- Closes the filling port and the drain port of a portable water tank. It is undone by hand, often wet, without tools.
- Port: 1 inch NPSM female thread (32.8 mm, pitch 2.209), at least 16 mm deep, with a flat sealing face 44 mm across. The face is the datum.
- Seal: O-ring 33 x 2.5, which must stay on the plug when it is taken out.
- A flat plastic strip, 4 x 1.5 mm, is welded endwise into the centre of the inner end and keeps the plug captive.
- Pressure: up to 1 m of water at 45 °C.
- 4,000 a year, two per product.

The load is small: 10 kPa inside the O-ring's mean diameter of 36.7 mm is 11 N. Grip and sealing decide the shape.

The plug is injection moulded in PP with a plain shank, and the thread is then cut on a lathe. At 4,000 a year this avoids an unscrewing mould. The thread runs from 4 to 15 mm below the seat, behind a 29.8 mm relief, so the flange can close fully.

The O-ring lies in a 2 mm deep groove, which squeezes its 2.5 mm cord by almost 20%. The groove's inner diameter is 34.2 mm, so the 33 mm ring is stretched and stays put.

Two wings, 43 mm across their tips, stand 22 mm above the seat for wet fingers. The middle is cored out to keep the walls even. A small boss on its floor gives depth for the strip's 4 mm slot.

The part in FreeCAD (millimetres):

```python
"""Wing plug."""

import math

import FreeCAD as App
import Part
from FreeCAD import Vector

NPSM_1 = (32.8, 2.209)  # 1 inch straight pipe thread
PLUG_D, PLUG_FLANGE, PLUG_L, PLUG_H, RELIEF, RELIEF_D, PLUG_CHAMFER = 44, 4.5, 15, 22, 4, 29.8, 1.5
PORT_GROOVE = (17.1, 20.6, 2)
TAIL_W = 4
TAIL_T = 1.5
TAIL_SEAT = 4


def outline(points):
    """A face through points; a third number rounds that corner."""
    corners = [Vector(p[0], p[1], 0) for p in points]
    joints = []
    for i, (u, v, *radius) in enumerate(points):
        corner = corners[i]
        if radius:
            back = (corners[i - 1] - corner).normalize()
            ahead = (corners[(i + 1) % len(corners)] - corner).normalize()
            half = back.getAngle(ahead) / 2
            reach = radius[0] / math.tan(half)
            middle = corner + (back + ahead).normalize() * (radius[0] / math.sin(half) - radius[0])
            joints.append((corner + back * reach, middle, corner + ahead * reach))
        else:
            joints.append((corner,))
    edges = []
    for before, joint in zip(joints[-1:] + joints[:-1], joints):
        edges.append(Part.LineSegment(before[-1], joint[0]).toShape())
        if len(joint) == 3:
            edges.append(Part.Arc(*joint).toShape())
    return Part.Face(Part.Wire(edges))


def turned(points):
    """An outline of (radius, z) revolved about z."""
    profile = outline(points).rotated(Vector(0, 0, 0), Vector(1, 0, 0), 90)
    return profile.revolve(Vector(0, 0, 0), Vector(0, 0, 1), 360)


def tail_slot():
    return Part.makeBox(TAIL_W, TAIL_T, TAIL_SEAT, Vector(-TAIL_W / 2, -TAIL_T / 2, -PLUG_L))


def wing_section(z, inset):
    """The rounded wing outline at height z, drawn in by inset."""
    x, y, radius = 3 - inset, 4.5 - inset, 2 - inset
    section = outline([(-x, -y, radius), (x, -y, radius), (x, y, radius), (-x, y, radius)])
    return section.OuterWire.translated(Vector(0, 17, z))


threaded = True

r, flange, (inner, outer, deep) = NPSM_1[0] / 2, PLUG_D / 2, PORT_GROOVE
blank = [(inner, 0), (r + 0.4, -PLUG_L)]
thread = [(inner, 0), (RELIEF_D / 2, 0), (RELIEF_D / 2, -RELIEF), (r, -RELIEF), (r, PLUG_CHAMFER - PLUG_L), (r - PLUG_CHAMFER, -PLUG_L)]  # 1 inch NPSM
plug = turned([(0, 6 - PLUG_L), (3.5, 6 - PLUG_L, 1), (4, 3 - PLUG_L), (12, 3 - PLUG_L, 1.5), (12.5, 6.5, 1), (15.5, 6.5, 1), (18, PLUG_FLANGE), (flange - 0.05, PLUG_FLANGE, 1),
               (flange, 0), (outer, 0), (outer, deep), (inner, deep), *(thread if threaded else blank), (0, -PLUG_L)])
plug = plug.cut(tail_slot())

taper = (PLUG_H - 3) * math.tan(math.radians(1))
wing = Part.makeLoft([wing_section(3, 0), wing_section(PLUG_H, taper)], True, True)
wings = [wing, wing.rotated(Vector(0, 0, 0), Vector(0, 0, 1), 180)]

body = plug.multiFuse(wings).removeSplitter()
top_edges = [e for e in body.Edges if e.CenterOfMass.z > PLUG_H - 0.01]
result = body.makeFillet(1.2, top_edges)
Part.show(result)
```
